Two of these carry 15 A continuously through the back of a panel ammeter, so 40,000 a year.

Take the inner face of the case's floor as datum. The floor is 2 mm of polycarbonate with a 5.0 mm hole. Round the hole, on the inside, there is room for moulded features up to 4 mm high and 13.5 mm across. The coil's lead, bare copper wire 1.9 mm thick, comes straight down the hole's axis, and its end stops 1.2 mm above the floor. It has to be soldered on before the part goes into the case.

Outside, the customer fits ring lugs for a 10-32 stud. The hardware there is two washers of 1 mm, a spring washer of 1.2 mm and two nuts of 3.2 mm, plus the lugs. One washer and nut hold the part to the floor; the lugs go between that nut and the other washer. He tightens to 2 N·m and the cable may pull with 60 N. Neither may load the solder joint. Air reaches 60 °C.

Torque and pull must end in the case, not in the solder, so the head does both jobs. It is a hexagon 9 across flats and 4 high that fits a moulded socket. It also bears on about 50 mm² of floor, so a 60 N pull gives only 1.2 MPa.

Brass C260 conducts, solders well and is ductile enough for cold heading, which suits 40,000 a year and wastes little metal. The 10-32 thread is then rolled.

The shank is 18 long. Floor, washers and nuts take 11.6, which leaves 6.4 for lugs and a free end. A 0.4 chamfer starts the nut. At 2 N·m the clamp force is about 2/(0.2 × 0.00483) = 2,070 N, or 160 MPa on the thread's 12.9 mm². That force runs from nut to nut only once the inner nut's play in its thread, up to about 0.1 mm, is taken up. Until then the floor can feel it too: 2,070/50 = 41 MPa at most. That is under polycarbonate's yield of about 60, but well over the 15 or so that it bears for years. So the floor creeps until the nut's thread takes over, and the lugs lose some of their clamp. The spring washer follows, but the outer nut must be tightened to 2 N·m again after the first weeks in service, with the circuit dead.

A cup in the head, 2.1 across and 3 deep, takes the 1.9 wire with 0.1 all round for solder. The wire's end stays 0.2 off the cup's floor.

The part in CadQuery (millimetres):

```python
"""Terminal."""

from math import cos, radians
import cadquery as cq

TERMINAL_D = 4.83
TERMINAL_L = 18
TERMINAL_AF = 9
TERMINAL_HEAD_H = 4
CUP_D, CUP_H = 2.1, 3

post = (
    cq.Workplane("XY")
    .circle(TERMINAL_D / 2)
    .extrude(-TERMINAL_L)
    .faces("<Z")
    .edges()
    .chamfer(0.4)
)

terminal = (
    cq.Workplane("XY")
    .polygon(6, TERMINAL_AF / cos(radians(30)))
    .extrude(TERMINAL_HEAD_H)
    .union(post)
    .faces(">Z")
    .workplane(origin=(0, 0, TERMINAL_HEAD_H))
    .hole(CUP_D, CUP_H)  # solder cup
)

result = terminal
```
